A powered wrist orthosis doubles its pull by leading a line round a small wheel on the hand and back to the cuff. The wheel turns on a fixed steel pin, 2 mm in diameter, between two cheeks 3.4 mm apart, under a shroud whose inside is 4.4 mm from the pin's axis. The line is 0.5 mm braided polyethylene and wraps half a turn; its two falls together load the pin with up to 80 N in motion and about 110 N at rest at the end of travel. One wrist stroke draws about 33 mm of line over the wheel, slowly and in both directions. It lies close to the hand, so it must run without grease. Twenty a year are needed.

Acetal runs dry on steel, so the wheel needs no bearing of its own. On the 2 mm pin, over the 2.7 mm of bore that the chamfer leaves, the moving load gives 80 / (2 × 2.7) = 15 MPa, and the load at rest 20 MPa. That is acceptable for about one and a half slow turns per stroke; wear is to be checked in use.

The outside is 8 mm, which leaves 0.4 mm under the shroud. That gap is less than the line's thickness, so a slack line cannot slip past the rim. The width of 3 mm leaves 0.2 mm at each cheek.

The groove is 6.5 mm across at its root, so the line bends at 7 mm, fourteen times its own thickness. Its 1 mm radius is wider than the line, which can settle without being pinched.

The bore is 2.1 mm, chamfered at one end for the pin. It is turned from bar, since groove, bore and outside share one axis.

CAD program (FreeCAD, mm):

```python
"""Sheave."""

import FreeCAD as App
import Part
from FreeCAD import Vector

LEAD_IN = 0.4
ROLLER_BORE = 2.1
ROLLER_CHAMFER = 0.3
SHEAVE_D = 8
SHEAVE_W = 3
SHEAVE_ROOT = 6.5
SHEAVE_GROOVE_R = 1


def bore(d, depth, lead=LEAD_IN):
    """A hole with its lead-in, down from z = 0."""
    hole = Part.makeCylinder(d / 2, depth - lead, Vector(0, 0, -depth))
    return hole.fuse(Part.makeCone(d / 2, d / 2 + lead, lead, Vector(0, 0, -lead)))


def drill(places, d, depth, lead=LEAD_IN):
    """The same hole at each of the places."""
    return [bore(d, depth, lead).translated(place) for place in places]


sheave = Part.makeCylinder(SHEAVE_D / 2, SHEAVE_W, Vector(0, 0, -SHEAVE_W / 2))
sheave = sheave.cut(Part.makeTorus(SHEAVE_ROOT / 2 + SHEAVE_GROOVE_R, SHEAVE_GROOVE_R))
sheave = sheave.cut(drill([Vector(0, 0, SHEAVE_W / 2)], ROLLER_BORE, SHEAVE_W, ROLLER_CHAMFER))

result = sheave.removeSplitter()
Part.show(result)
```
